The job is a piston for a double-acting air cylinder with a 32 mm bore, up to 10 bar on either side.

It sits on an 11.96 mm steel spigot. Taking its tail-side face as zero, 8 mm of spigot is available, and an O-ring in the spigot is centred at 4 mm. The tail rod's end, a ring 12.8 to 15.3 mm across, presses on the zero face with 7 kN; when somebody leans on the rod, the pressure at one edge nearly doubles. An aluminium spacer takes the load on the other face.

The rod's bushings let it move 0.08 mm sideways, and metal must never touch the honed, anodised bore. Sealing is by a bought low-friction ring, 32 × 24 × 3. Keep the moving mass low. We build 2,000 cylinders a year.

Low mass points to aluminium, and the clamp decides the grade. 7 kN on the 56 mm² ring is 126 MPa, and so about 250 MPa at one edge when the rod is leaned on. That is close to the yield of 6061-T6, but 7075-T6 carries it easily. The piston is turned from bar, with outside, groove and bore in one chucking so that the seal runs true, then anodised.

At 31.6 mm it has 0.2 mm a side in the bore, more than the 0.08 mm the rod can shift, so only the seal touches.

The seal groove is central, 24 mm at the root and 3.2 mm wide for the 3 mm ring. It leaves 2.4 mm of metal on each side and 6 mm down to the bore.

The 12 mm bore has a lead-in to 12.8 mm at both faces, so the spigot's O-ring is not cut whichever way round the piston goes on. Thickness is the full 8 mm.

The part in FreeCAD (millimetres):

```python
"""Piston."""

import math

import FreeCAD as App
import Part
from FreeCAD import Vector

BORE = 32
EDGE = 0.3  # broken edges
LEAD_W = 0.4
PILOT_D = 12
PISTON_D, PISTON_T = 31.6, 8
PISTON_GROOVE_D = 24
PISTON_GROOVE_W = 3.2

groove_pos = Vector(0, 0, (PISTON_T - PISTON_GROOVE_W) / 2)
groove = Part.makeCylinder(BORE / 2, PISTON_GROOVE_W, groove_pos).cut(
    Part.makeCylinder(PISTON_GROOVE_D / 2, PISTON_GROOVE_W, groove_pos)
)

piston = Part.makeCylinder(PISTON_D / 2, PISTON_T)
rims = [e for e in piston.Edges if isinstance(e.Curve, Part.Circle)]
piston = piston.makeChamfer(EDGE, rims)

# pilot hole with a 60 degree lead at each end
piston = piston.cut(Part.makeCylinder(PILOT_D / 2, PISTON_T + 2, Vector(0, 0, -1)))
lead_r = PILOT_D / 2 + LEAD_W
lead_h = lead_r / math.tan(math.radians(60 / 2))
piston = piston.cut(
    Part.makeCone(lead_r, 0, lead_h, Vector(0, 0, PISTON_T), Vector(0, 0, -1))
)
piston = piston.cut(Part.makeCone(lead_r, 0, lead_h))

piston = piston.cut(groove)

result = piston.removeSplitter()
Part.show(result)
```
